A delivery robot's drive wheel needs a hub on which a rubber tyre, 46 mm wide and 22 mm thick, is cured to an outside diameter of 200 mm. From the tyre's middle plane, the axle's 64 mm flange faces outward at 9 mm, with a pilot 29.97 mm in diameter and 5 mm long and six M6 threads on a 48 mm circle; the bearing housing, 58 mm in diameter, fills the inboard side up to the middle plane. The wheel carries up to 700 N and 30 N m, a cover ring is screwed on over its outer face, and 400 are made a year.

The tyre fixes the rim at 156 mm across and 46 mm wide. The housing has to reach inside that rim, so the hub is dished: its web stands from 9 to 15 mm outboard of the middle plane, and the inboard side is open to a bore of 140 mm.

At 400 a year I turn it from a sawn billet of 6061-T6, which needs no casting tool. Web face and pilot bore come from one chucking, so the wheel runs true to the axle.

The bore is 30 mm, a close fit on the pilot. The web is 6 mm thick, so the 5 mm pilot ends below its outer face and the ring lies flat. Six 6.6 mm holes take the screws; 30 N m is 208 N at each. The rim is 8 mm thick, with 0.5 mm chamfers at both mouths.

The model, in FreeCAD:

```python
"""Wheel hub. Dished, so that the tyre runs over the bearings."""

from math import cos, radians, sin

import FreeCAD as App
import Part
from FreeCAD import Vector

WHEEL_W = 46
TRACK = 470
RIM_D = 156
RIM_BORE = 140
HUB_CHAMFER = 0.5  # on the rim's two mouths
CASTER_Y = 188
ARM_T = 8
ARM_OUT = CASTER_Y + ARM_T / 2  # the arm's outer face, from which the drive's parts are measured
AXLE_FLANGE_Z = 44
AXLE_FLANGE_T = 8
AXLE_PILOT_D = 30
WHEEL_PCD = 48
WHEEL_SCREWS = 6
WEB_T = 6
WEB_Z = ARM_OUT + AXLE_FLANGE_Z + AXLE_FLANGE_T - TRACK / 2  # the hub's web, from the wheel's middle plane
CLEARANCE = {3: 3.4, 4: 4.5, 5: 5.5, 6: 6.6, 8: 9, 10: 11}


def bolt_circle(diameter, count, start=0):
    return [(diameter / 2 * cos(radians(start + 360 * k / count)), diameter / 2 * sin(radians(start + 360 * k / count))) for k in range(count)]


def turned(profile):
    """A body of revolution about Z from its (radius, z) outline."""
    points = [Vector(r, 0, z) for r, z in profile]
    face = Part.Face(Part.makePolygon(points + points[:1]))
    return face.revolve(Vector(0, 0, 0), Vector(0, 0, 1), 360)


HUB_SCREWS = bolt_circle(WHEEL_PCD, WHEEL_SCREWS)

half, bore = WHEEL_W / 2, AXLE_PILOT_D / 2
hub = turned([
    (bore + 0.5, WEB_Z),
    (RIM_BORE / 2, WEB_Z),
    (RIM_BORE / 2, -half + HUB_CHAMFER),
    (RIM_BORE / 2 + HUB_CHAMFER, -half),
    (RIM_D / 2, -half),
    (RIM_D / 2, half),
    (RIM_BORE / 2 + HUB_CHAMFER, half),
    (RIM_BORE / 2, half - HUB_CHAMFER),
    (RIM_BORE / 2, WEB_Z + WEB_T),
    (bore, WEB_Z + WEB_T),
    (bore, WEB_Z + 0.5),
])
hub = hub.cut([Part.makeCylinder(CLEARANCE[6] / 2, WEB_T + 2, Vector(x, y, WEB_Z - 1)) for x, y in HUB_SCREWS])

result = hub
Part.show(result)
```
